Fingers and stray screws must stay off a 48 V board in the shank of our test leg. Design the lid for its inward side; the other leg swings past, so keep it thin.

From the bay's centre, x forward and y up: the frame's rails are 70 mm apart over their outer faces, with M3 threads at 64 mm (x) by 76 mm (y). Above and below, round bearing rings of 89 mm diameter are centred at y 105 and -105 and stand 3 mm proud of the rails' faces. Their housings close the bay from y 56.5 and -56.5 outward, level with those faces. At the rear, above y 55, a removable stop block fills the corner; its foot runs down to y 25 against the rear rail's outer face, and the block stands 4 mm proud of the rails' inward faces. The board's plugs end 2.9 mm below the rails' faces. There is no load but handling. Two a year, indoors.

The plugs stay below the rails, so the lid can be flat: 1 mm of 5052-H32 sheet, laser-cut, tumbled and anodised black. No bends and no tool.

It is 69.5 mm wide: flush with the front rail, and 0.5 mm short of the rear rail's outer face, at x -34.5. The stop block's foot bears on that face, so a lid flush with it would have no gap to the foot, and the 0.2 mm of play in the holes would be enough for the lid's edge to hold the block off its rail. Set in, the edge stays at least 0.3 mm clear of the foot, with 0.8 mm of metal beside the rear holes. The bottom and the front half of the top are cut to 46 mm radius about the rings' centres, which leaves a 1.5 mm gap and lets the corners reach up beside the rings. The lower edge runs to 66 mm below the centre and the front upper corner to 70 mm above it. The rear half of the top is a straight edge at 55 mm, at least 5.5 mm from the ring, because the stop block begins there and has to come off without the lid. The housing lies under that gap from 56.5 mm, so the way into the bay is a 1.5 mm slot, too narrow even for an M2.5 screw.

Four 3.4 mm holes match the frame's threads, and the outer corners are rounded by 2 mm so they don't catch on clothing.

The part in build123d (millimetres):

```python
"""Bay cover."""

from build123d import *

UPPER_SHANK = 210
GEARCASE_D = 90
BAY_HALF = 35
RAIL_T = 6
SHOULDER = 50
BAY_INNER = BAY_HALF - RAIL_T
BAY_END = UPPER_SHANK / 2 - SHOULDER
BAY_COVER_T, BAY_COVER_ENDS, BAY_COVER_HOLES = 1, (BAY_END, 70, 66), (64, 76)
BAY_COVER_REAR = BAY_HALF - 0.5  # clear of the stop block's foot, which bears on the rear rail's outer face
THREADS = {2.5: (0.45, 2.9, 4.5, 2), 3: (0.5, 3.4, 5.5, 2.5), 4: (0.7, 4.5, 7, 3), 5: (0.8, 5.5, 8.5, 4), 6: (1, 6.6, 10, 5), 8: (1.25, 9, 13, 6), 12: (1, 13, 18, 10)}


def corners(size, z, y=0):
    return [(i * size[0] / 2, y + j * size[1] / 2, z) for i, j in ((1, 1), (-1, 1), (-1, -1), (1, -1))]


CLEAR = {d: row[1] for d, row in THREADS.items()}

rear, front, lower = BAY_COVER_ENDS
with BuildPart() as part:
    with BuildSketch() as outline:
        Polygon((-BAY_COVER_REAR, -lower), (BAY_HALF, -lower), (BAY_HALF, front), (0, front), (0, rear), (-BAY_COVER_REAR, rear), align=None)
        with Locations((0, UPPER_SHANK / 2), (0, -UPPER_SHANK / 2)):
            Circle(GEARCASE_D / 2 + 1, mode=Mode.SUBTRACT)
        fillet([v for v in outline.vertices() if abs(v.X) > BAY_INNER], 2)
        with Locations(*corners(BAY_COVER_HOLES, 0)):
            Circle(CLEAR[3] / 2, mode=Mode.SUBTRACT)
    extrude(amount=BAY_COVER_T)

result = part.part
```
